The sloping front of a fire robot's body shell is wanted, 40 a year, exposed to hose spray and heat. Take the middle of the roof's front edge as datum, with distances forward, to each side, and down. The neighbouring sheets meet it at the roof edge (0, 480, 0), at (723, 571, 230), at (754, 506, 240) and, below a short brow, at (778, 492, 275). A monitor's recess begins 341 mm forward and is 500 mm wide, open to the front. A battery must lift straight out, from 111 to 291 mm forward and 45 to 405 mm right of centre. A gasketed lid covers that way out. Its M4 screws lie 72 mm down the slope, fifteen at 59 mm pitch, and 485 mm down, at 290, 355, 420 and 460 mm on each side.

Both surfaces are flat, so one 2 mm DC01 sheet does it, laser cut and folded once by 38° at the brow. A pressed nose would need a tool that 40 a year can't repay.

The recess cuts the lower part in two. I put a U-shaped opening round it: full width from 99 to 319 mm down the slope, then a leg on each side down to 471 mm. The battery takes up 117 to 305 mm of the slope, so it passes with about 13 mm to spare at the tighter edge. Strips of 39 mm behind the recess and 35 mm beside it remain, and they give the gasket a land.

The sheet is too thin for a useful M4 thread. The 23 screw places are therefore 5.4 mm holes for clinch nuts.

The model, in CadQuery:

```python
"""Nose. Drawn about the vehicle's origin: the middle of the roof's front edge is (-395, 0, 988), on the inner skin. Forward is -X, right +Y, up +Z."""

import math
import cadquery as cq

SIDES = (-1, 1)
CLINCH = {4: (5.4, 7.9, 2), 5: (6.4, 8.7, 2)}  # hole, body, height
RECESS_HALF = 250
RECESS_BACK = -736
SHELL_T = 2
ROOF_FRONT = cq.Vector(-395, -480, 988)
BROW_FOOT, BROW_TOP, CHEEK_TOP_Y = cq.Vector(-1173, -492, 713), cq.Vector(-1149, -506, 748), -645
SKIRT_Y = 726
SKIRT_FOOT = 563
SKIRT_FRONT = cq.Vector(-1072, -SKIRT_Y, 688)
SHOULDER_FRONT = cq.Vector(-381, -614, 921)
NOSE_FIELD = (117, 453, 413, 461, 301, 303)
NOSE_LID_SCREWS = [(72, 59 * k) for k in range(-7, 8)] + [(485, side * y) for side in SIDES for y in (290, 355, 420, 460)]
NOSE_OPENING_LAP = 18


def both_ends(half):
    """The half section of a piece that is alike at both ends."""
    return half + [(u, -v) for u, v in reversed(half)]


def plane_of(a, b, c):
    """The plane through three corners, with X from a to b and Y toward c."""
    return cq.Plane(origin=a, xDir=b - a, normal=(b - a).cross(c - a))


def meet(*planes):
    """The corner where three planes meet."""
    n = [p.zDir for p in planes]
    total = sum((n[k - 2].cross(n[k - 1]) * n[k].dot(planes[k].origin) for k in range(3)), cq.Vector())
    return total * (1 / n[0].dot(n[1].cross(n[2])))


def under(point, z=SKIRT_FOOT):
    return cq.Vector(point.x, point.y, z)


def slope_from(top, foot):
    """The plane of a slope across the vehicle: X runs down it from the middle of its top edge, Z outward."""
    down = cq.Vector(foot.x - top.x, 0, foot.z - top.z)
    return cq.Plane(origin=(top.x, 0, top.z), xDir=down, normal=down.cross(cq.Vector(0, -1, 0)))


NOSE = slope_from(ROOF_FRONT, BROW_TOP)
BROW = slope_from(BROW_TOP, BROW_FOOT)
WING = plane_of(SKIRT_FRONT, SHOULDER_FRONT, ROOF_FRONT)
CHEEK = plane_of(under(BROW_FOOT), under(SKIRT_FRONT), BROW_FOOT)
CHEEK_TOP = meet(WING, CHEEK, cq.Plane.XZ(origin=(0, CHEEK_TOP_Y, 0)))
BROW_END = meet(NOSE, WING, plane_of(BROW_FOOT, BROW_TOP, CHEEK_TOP))

# the flats stop short of the fold by the bend's setback
turn = NOSE.xDir.getAngle(BROW.xDir)
setback = SHELL_T * math.tan(turn / 2)
end = NOSE.toLocalCoords(BROW_END)
fold = NOSE.toLocalCoords(BROW_TOP)
foot = BROW.toLocalCoords(BROW_FOOT)
nose_half = fold.y + (end.y - fold.y) * setback / (fold.x - end.x)
brow_half = fold.y + (foot.y - fold.y) * setback / foot.x

nose_flat = (
    cq.Workplane(NOSE)
    .polyline(both_ends([(0, -ROOF_FRONT.y), (end.x, end.y), (fold.x - setback, nose_half)]))
    .close()
    .extrude(SHELL_T)
)
brow_flat = (
    cq.Workplane(BROW)
    .polyline(both_ends([(setback, brow_half), (foot.x, foot.y)]))
    .close()
    .extrude(SHELL_T)
)


def on_bend(radius, angle):
    """A point of the bend's section, turned from the nose toward the brow."""
    return (-setback + radius * math.sin(angle), -SHELL_T + radius * math.cos(angle))


bend = (
    cq.Workplane(cq.Plane(origin=BROW.origin, xDir=NOSE.xDir, normal=(0, 1, 0)))
    .moveTo(*on_bend(SHELL_T, 0))
    .lineTo(*on_bend(2 * SHELL_T, 0))
    .threePointArc(on_bend(2 * SHELL_T, turn / 2), on_bend(2 * SHELL_T, turn))
    .lineTo(*on_bend(SHELL_T, turn))
    .threePointArc(on_bend(SHELL_T, turn / 2), on_bend(SHELL_T, 0))
    .close()
    .extrude(brow_half, both=True)
)
nose = nose_flat.union(bend).union(brow_flat)

notch = (RECESS_BACK - ROOF_FRONT.x) / NOSE.xDir.x
recess = (
    cq.Workplane(NOSE)
    .polyline(both_ends([(notch, RECESS_HALF), (900, RECESS_HALF)]))
    .close()
    .extrude(60, both=True)
)
nose = nose.cut(recess)

# battery opening under the lid
field_top, field_foot, top_half, foot_half, field_notch, notch_half = NOSE_FIELD
opening = (
    cq.Workplane("XY")
    .polyline(both_ends([
        (field_top - NOSE_OPENING_LAP, top_half + NOSE_OPENING_LAP),
        (field_foot + NOSE_OPENING_LAP, foot_half + NOSE_OPENING_LAP),
        (field_foot + NOSE_OPENING_LAP, notch_half - NOSE_OPENING_LAP),
        (field_notch + NOSE_OPENING_LAP, notch_half - NOSE_OPENING_LAP),
    ]))
    .close()
    .extrude(SHELL_T)
    .edges("|Z").edges(">>X[1]")
    .fillet(30 - NOSE_OPENING_LAP)
    .edges("|Z").edges("<X or >X")
    .fillet(5)
)
nose = nose.cut(opening.val().moved(cq.Location(NOSE)))

screws = cq.Workplane(NOSE).pushPoints(NOSE_LID_SCREWS).circle(CLINCH[4][0] / 2).extrude(SHELL_T)
result = nose.cut(screws)
```
